This is the cover of a drone's battery case, which is opened only for repair. The case is 108 x 288.8 mm outside with 3 mm corners and 2 mm walls. Take the middle of its rim as zero. Four bosses take 2.9 mm thread-forming screws: two at ±49 across and 138.4 forward, two at ±46 across and 139.4 back. The rim is also bonded and sealed.

Two foam strips, 14 mm wide and centred 39 mm either side of the middle, hold down 3.6 kg of cells. In a 3 g bump they push up with about 107 N together. Above the case's centreline a radar hangs 4.6 mm over the rim, and the battery slides past beneath it. Keep everything, screw heads too, below that height. Expect spray and rough handling. 50 a year.

A flat plate does it, because the foam strips press close to the side walls. Each side's 53 N acts about 13 mm from the wall over 250 mm of length. In a plate 2.5 mm thick that bends with under 3 MPa, which PA12 carries easily. Printing suits 50 a year and needs no tool.

The outline follows the case, so the bonded rim is flush all round. The top edge has a 1 mm chamfer, which leaves no sharp corner to catch as the battery slides in.

Screw heads are 2.4 mm high. On the bare plate they would stand 4.9 mm over the rim, above the 4.6 that is allowed. I sink them 1.2 mm into 6 mm recesses; they then end at 3.7 mm, and 1.3 mm of plate remains under each head.

CAD program (CadQuery, mm):

```python
"""Battery lid. The middle of the case's rim is at (0, 54.6, 411.5) here; forward is -y and up is +z."""

import cadquery as cq

SIDES = (-1, 1)
CLEAR = {2: 2.2, 2.2: 2.6, 2.9: 3.4, 3: 3.4, 4: 4.5, 5: 5.5, 6: 6.6}
WALL = 2.5
PACK_W, PACK_Y, PACK_Z = 108, (-89.8, 199), (330, 414)
LID_SCREWS = [(s * x, y) for s in SIDES for x, y in ((49, PACK_Y[0] + 6), (46, PACK_Y[1] - 5))]

lid = (
    cq.Workplane("XY", origin=(0, sum(PACK_Y) / 2, PACK_Z[1] - WALL))
    .rect(PACK_W, PACK_Y[1] - PACK_Y[0])
    .extrude(WALL)
    .edges("|Z")
    .fillet(3)
    .faces(">Z")
    .edges()
    .chamfer(1)
    .faces(">Z")
    .workplane(origin=(0, 0, PACK_Z[1]))
    .pushPoints(LID_SCREWS)
    .cboreHole(CLEAR[2.9], 6, 1.2)
)

result = lid
```
